Design the small gear that closes a robot's claw. It drives a finger gear with 54 teeth, module 1, 20 degree pressure angle, 20 mm wide, at 36 mm between centres. Torque peaks at 25 N m, at very low speed but in both directions. Two bronze bushes carry it, one each side of the teeth. They are 10 mm long and 28 mm apart, and measure 14.99 mm inside once pressed in. Beyond one bush is a gearbox with a hollow output, 10 mm square, which starts 24.5 mm from the middle of the finger gear and is 16 mm deep. Nothing else holds the pinion endways. Grit gets in. One per robot, 25 robots a year.

The 36 mm centre distance leaves 18 teeth, with a root diameter of only 15.5 mm. A separate gear would have almost no metal left round a shaft and key, so teeth and shaft are one piece.

The tooth force is 25 N m / 9 mm = 2.8 kN. On 20 mm of width it bends the teeth with 2,780 / (20 × 1 × 0.31) = 448 MPa. That calls for 42CrMo4, hobbed and then hardened.

The teeth are 27.6 mm long and fill the space between the bushes, so their ends hold the pinion endways with 0.2 mm a side. The journals are ground last, to 14.95 mm, which leaves 0.04 mm of play. Each carries about 1.5 kN on 15 × 10 mm, or 10 MPa, fine for slow bronze.

One end is milled to a 9.9 mm square, 15 mm long. It slides into the gearbox without a key and sees about 125 MPa of shear.

CAD program (FreeCAD, mm):

```python
"""Grip pinion. Cut on its shaft, which runs in a bush on each side of the teeth and ends in a square for the gearbox."""

import math
import FreeCAD as App
import Part
from FreeCAD import Vector

PZ = Vector(0, 0, 1)
SIDES = (-1, 1)


def polar(r, angle, z=0):
    return Vector(r * math.cos(math.radians(angle)), r * math.sin(math.radians(angle)), z)


def both(size):
    return -size, size


BACKLASH = 0.1
GRIP_TEETH = (54, 18)
GRIP_MESH = both(13.8)
JOURNAL_D = 15
JOURNAL_L = 10
GRIP_SQUARE = 10
SQUARE_L = 15
RUNNING = 0.05


def chamfered(shape, z, size):
    """Chamfers the round edge at height z."""
    return shape.makeChamfer(size, [e for e in shape.Edges if abs(e.CenterOfMass.z - z) < 0.001])


def gear_teeth(teeth, z0, z1):
    """Module 1 involute teeth with a 20 degree pressure angle; one tooth lies on +x."""
    pitch, pressure = teeth / 2, math.radians(20)
    base, root, tip = pitch * math.cos(pressure), pitch - 1.25, pitch + 1
    involute = lambda a: math.tan(a) - a
    half = lambda r: math.degrees((math.pi / 2 - BACKLASH) / teeth + involute(pressure) - involute(math.acos(min(base / r, 1))))
    start = max(base, root)
    edges = []
    for k in range(teeth):
        middle = 360 * k / teeth
        rise, fall = [[polar(r, middle + s * half(r), z0) for r in (start, (start + tip) / 2, tip)] for s in SIDES]
        if start > root:
            edges.append(Part.makeLine(polar(root, middle - half(root), z0), rise[0]))
        edges.append(Part.Arc(*rise).toShape())
        edges.append(Part.makeLine(rise[2], fall[2]))
        edges.append(Part.Arc(fall[2], fall[1], fall[0]).toShape())
        if start > root:
            edges.append(Part.makeLine(fall[0], polar(root, middle + half(root), z0)))
        edges.append(Part.makeLine(polar(root, middle + half(root), z0), polar(root, middle + 360 / teeth - half(root), z0)))
    wheel = Part.Face(Part.Wire(edges))
    return wheel.extrude(PZ * (z1 - z0))


end, flat = GRIP_MESH[1] + JOURNAL_L, GRIP_SQUARE / 2 - 0.05

shaft = Part.makeCylinder((JOURNAL_D - RUNNING) / 2, 2 * end + SQUARE_L, Vector(0, 0, -end))
shaft = chamfered(shaft, -end, 0.5)
shaft = chamfered(shaft, end + SQUARE_L, 1)
piece = gear_teeth(GRIP_TEETH[1], *GRIP_MESH).fuse(shaft).removeSplitter()

square = Part.makeBox(2 * flat, 2 * flat, SQUARE_L, Vector(-flat, -flat, end)).rotated(Vector(0, 0, 0), PZ, 45)
piece = piece.cut(Part.makeCylinder(JOURNAL_D, SQUARE_L, Vector(0, 0, end)).cut(square))

result = piece
Part.show(result)
```
